The lower end of a gas spring needs a fixed point inside a parts-washing cabinet. The spring helps to lift the hood and swings on a ball stud as it does so.

Datum is the inside face of the cabinet's side wall. The wall is 1 mm steel with a hole of 8.1 mm. A second 1 mm sheet runs parallel to it, its far face at 20 mm, with a hole of 14.1 mm on the same axis. The ball's centre must lie 47 mm from the datum. The stud is stainless steel and has an M6 thread 12 mm long, and its ball centre is 9 mm above its seat.

The spring is rated at 180 N and pushes square to the axis. Warm water-based cleaner, up to 50 °C, wets everything, and the stud must still come out when the spring is changed. Make 6,000 a year.

The ball at 47 mm less the stud's 9 mm puts the seat at 38 mm, and that is the length of the body. It is turned from 304 bar, because the thread stays bare in warm cleaner and has to let go of the stud years later. Stainless threads gall on each other, so the stud goes in with anti-seize paste.

The body is 14 mm in diameter and fills the hole in the second sheet with 0.1 mm of play. An 8 mm spigot, 1 mm long, ends flush with the wall's outside, where it is plug welded and dressed. The shoulder between the two sets the depth.

The M6 thread is 14 mm deep in a 17 mm drilling, so the 12 mm stud seats before it bottoms. Just outside the second sheet, the bored section sees 180 x 27 / 265 = 18 MPa. With the hood shut the spring is pressed in and pushes up to about a third harder, which makes 24 MPa, still little for 304. The diameter therefore follows the hole and the stud's seat, not strength.

The part in OpenSCAD (millimetres):

```openscad
// Spring post.

$fn = 96;

SKIN = 1.0;  // thickness of the cabinet's wall
EDGE = 0.3;  // chamfer on turned pieces
TAP_DRILL = 5;
WIDTH = 770;
HALF = WIDTH / 2;
ROD_X = 328;
PIN_D = 8;
PIN_BODY = 14;
POST_THREAD = 6;
POST_TAPPED = 14;
POST_DRILLED = 17;
STRUT_RISE = 9;
eps = 0.01;

// A blind hole down from the origin, ending in the drill's cone or flat.
module drill(d, depth, tip = true) {
    point = tip ? d / 2 / tan(59) : 0;
    rotate_extrude()
        polygon([[0, eps], [d / 2, eps], [d / 2, -depth], [0, -depth - point]]);
}

// Profile of a pin's spigot, which is welded so deep into its wall or plate, and of its body.
function stand_off(length, deep) =
    let (spigot = PIN_D / 2, body = PIN_BODY / 2)
    [
        [0, -deep],
        [spigot - EDGE, -deep],
        [spigot, EDGE - deep],
        [spigot, 0],
        [body - EDGE, 0],
        [body, EDGE],
        [body, length - EDGE],
        [body - EDGE, length]
    ];

length = HALF - SKIN - ROD_X - 2 * STRUT_RISE;
deep = SKIN;

difference() {
    rotate_extrude()
        polygon(concat(stand_off(length, deep), [[0, length]]));
    translate([0, 0, length]) {
        drill(TAP_DRILL, POST_DRILLED);
        drill(POST_THREAD, POST_TAPPED, tip = false);
    }
}
```
